Design the hollow link between a robot's roll reducer and its wrist unit, 150 a year. Keep it light: the elbow carries it. Distances are from the reducer's output face, along the roll axis.

At 0: the output is 110 mm across, with twelve M6 threads on an 80 mm circle and a 6 mm pin hole at 40 mm radius, midway between two threads. With the roll at 0 this hole is level with the axis, on the right as seen from the reducer toward the wrist. The reducer's fixed ring, 142 mm across, ends 4 mm behind this face and must not be touched. A fixed 20 mm guard tube stands 9 mm proud on the axis; a 20 x 30 x 7 seal runs on it. The elbow has a 4 mm gauge hole in its right side, level with the axis and 44 mm behind this face; the link needs one in line with it when the roll is at 0.

At 284 mm: the wrist's flat face, with a 96 mm spigot 5 mm long, a hole for a 6 mm pin 58 mm above the axis, and eight for M6 studs 55 mm either side, at 7.5 and 22.5 mm above and below. The link carries the pin and the studs.

A 13 mm cable bundle runs through. Peak loads are 780 N m in bending and 150 N m in roll.

A round tube takes bending and roll equally well, and a sand casting can close one end with a thick floor. I use A356 with 6 mm walls, 140 mm across at the ends and 123 mm at the waist. At the waist, 780 N m gives 780,000 / 61,500 = 13 MPa, so the wall is set by casting and stiffness.

The floor is bolted to the reducer from inside. Screw heads on the 80 mm circle reach 90 mm across, so they and their key pass through the 96 mm spigot bore at the other end. The core's sand leaves the same way. A raised ring on the floor is faced for hardened washers.

At 10 kN each, the twelve screws hold 0.15 x 12 x 10 x 40 = 720 N m by friction, against 150. A pocket 3 mm deep centres the output and leaves 1 mm to the fixed ring. Behind it lie the seal's seat and a 24 mm cable way.

The wrist end is a 23 mm thick ring, which has room for stud threads 14 mm deep. A 4 mm hole is reamed in the side near the root.

CAD program (CadQuery, mm):

```python
"""Forearm tube. z runs along the roll axis toward the wrist, from the tube's root end, 3 mm behind the reducer's output face; -y is up."""

import math
import cadquery as cq

LEAD_IN = 0.5
DOWEL_FIT, ZERO_PIN, ZERO_DEEP = 0.02, 4, 8
ROLL_SEAM = 185
ROLL_SEAT = 152
FOREARM_D, FOREARM_WAIST, TUBE_LENGTH, FOREARM_WALL = 140, 123, 287, 6
ROOT_THICK, ROOT_BORE, ROOT_PAD, JOINT_PILOT, JOINT_THICK = 21, 24, (64, 94, 3), 96, 23
JOINT_ACROSS = 55
JOINT_ROWS = (7.5, 22.5)
JOINT_THREAD = 14
PITCH = {6: 1}
CLEARANCE = {6: 6.6}
DRILL_POINT = 140

REDUCER_OUTPUT, REDUCER_FACE, REDUCER_BOLT_CIRCLE = 110, 36, 80
ROLL_SEAL = (20, 30, 7)
TUBE_SEAT = ROLL_SEAT + REDUCER_FACE - ROLL_SEAM
JOINT_SPOTS = [(x, y) for row in JOINT_ROWS for x in (-JOINT_ACROSS, JOINT_ACROSS) for y in (-row, row)]
DOWEL_D, DOWEL_LONG = 6, 16


def waisted(wall, start, end):
    """Revolves the tube's hollow-backed outline, less a wall, between two heights."""
    half, sag = TUBE_LENGTH / 2, (FOREARM_D - FOREARM_WAIST) / 2
    bend = (half**2 + sag**2) / (2 * sag)

    def flank(z):
        return FOREARM_WAIST / 2 - wall + bend - math.sqrt(bend**2 - (z - half) ** 2), z

    return (
        cq.Workplane("XZ")
        .moveTo(0, start)
        .lineTo(*flank(start))
        .threePointArc(flank((start + end) / 2), flank(end))
        .lineTo(0, end)
        .close()
        .revolve(360, (0, 0, 0), (0, 1, 0))
    )


def tube_room():
    """A raised ring on its floor is faced for the washers of the root's screws"""
    inner, outer, high = ROOT_PAD
    ring = cq.Workplane("XY").circle(outer / 2).circle(inner / 2).extrude(ROOT_THICK)
    return (
        waisted(FOREARM_WALL, ROOT_THICK - high, TUBE_LENGTH - JOINT_THICK)
        .faces("|Z")
        .edges()
        .fillet(6)
        .cut(ring)
        .faces("<Z")
        .edges()
        .filter(lambda e: e.Length() < math.pi * outer + 1)
        .fillet(2)
    )


def turned(points):
    """Revolves corners (radius, height) about z."""
    return cq.Workplane("XZ").polyline(points).close().revolve(360, (0, 0, 0), (0, 1, 0))


def drilled(plane, spots, pilot, *steps):
    """Blind holes that end in the drill's cone; each step is (diameter, how deep it ends)."""
    points, depth = [(0, 0)], 0
    for d, end in steps:
        points += [(d / 2, -depth), (d / 2, -end)]
        depth = end
    points.append((0, -depth - pilot / 2 / math.tan(math.radians(DRILL_POINT / 2))))
    tool = turned(points).val()
    return cq.Workplane(plane).pushPoints(spots).eachpoint(lambda loc: tool.moved(loc), True)


def tapped(plane, spots, m, depth):
    pilot = round(m - PITCH[m] + 0.01, 1)
    return drilled(plane, spots, pilot, (m, depth), (pilot, depth + 3 * PITCH[m]))


def reamed(plane, spots, d, depth):
    """Blind holes that are reamed down to the drill's cone."""
    return drilled(plane, spots, round(d - 0.2, 1), (d, depth + 1.5))


root_face = cq.Plane((0, 0, TUBE_SEAT), (1, 0, 0), (0, 0, -1))
joint_face = cq.Plane((0, 0, TUBE_LENGTH), (1, 0, 0), (0, 0, 1))
zero_face = cq.Plane((FOREARM_D / 2, 0, ROOT_THICK / 2), (0, 1, 0), (1, 0, 0))

# The reducer's seat, the seal's seat and the bore, with lead-ins
output, seal = REDUCER_OUTPUT / 2, ROLL_SEAL[1] / 2
root_bores = turned([
    (0, 0),
    (output + LEAD_IN, 0),
    (output, LEAD_IN),
    (output, TUBE_SEAT),
    (seal + LEAD_IN, TUBE_SEAT),
    (seal, TUBE_SEAT + LEAD_IN),
    (seal, TUBE_SEAT + ROLL_SEAL[2]),
    (ROOT_BORE / 2, TUBE_SEAT + ROLL_SEAL[2]),
    (ROOT_BORE / 2, ROOT_THICK),
    (0, ROOT_THICK),
])
joint_bore = turned([
    (0, TUBE_LENGTH - JOINT_THICK),
    (JOINT_PILOT / 2, TUBE_LENGTH - JOINT_THICK),
    (JOINT_PILOT / 2, TUBE_LENGTH - LEAD_IN),
    (JOINT_PILOT / 2 + LEAD_IN, TUBE_LENGTH),
    (0, TUBE_LENGTH),
])
root_bolts = (
    cq.Workplane("XY", origin=(0, 0, TUBE_SEAT))
    .polarArray(REDUCER_BOLT_CIRCLE / 2, 15, 360, 12)
    .circle(CLEARANCE[6] / 2)
    .extrude(ROOT_THICK - TUBE_SEAT)
)

result = (
    waisted(0, 0, TUBE_LENGTH)
    .cut(tube_room())
    .cut(root_bores)
    .cut(joint_bore)
    .cut(root_bolts)
    .cut(reamed(root_face, [(REDUCER_BOLT_CIRCLE / 2, 0)], DOWEL_D - DOWEL_FIT, DOWEL_LONG / 2))
    .cut(reamed(zero_face, [(0, 0)], ZERO_PIN, ZERO_DEEP))
    .cut(tapped(joint_face, JOINT_SPOTS, 6, JOINT_THREAD))
    .cut(reamed(joint_face, [(0, -58)], DOWEL_D - DOWEL_FIT, DOWEL_LONG / 2))
)
```
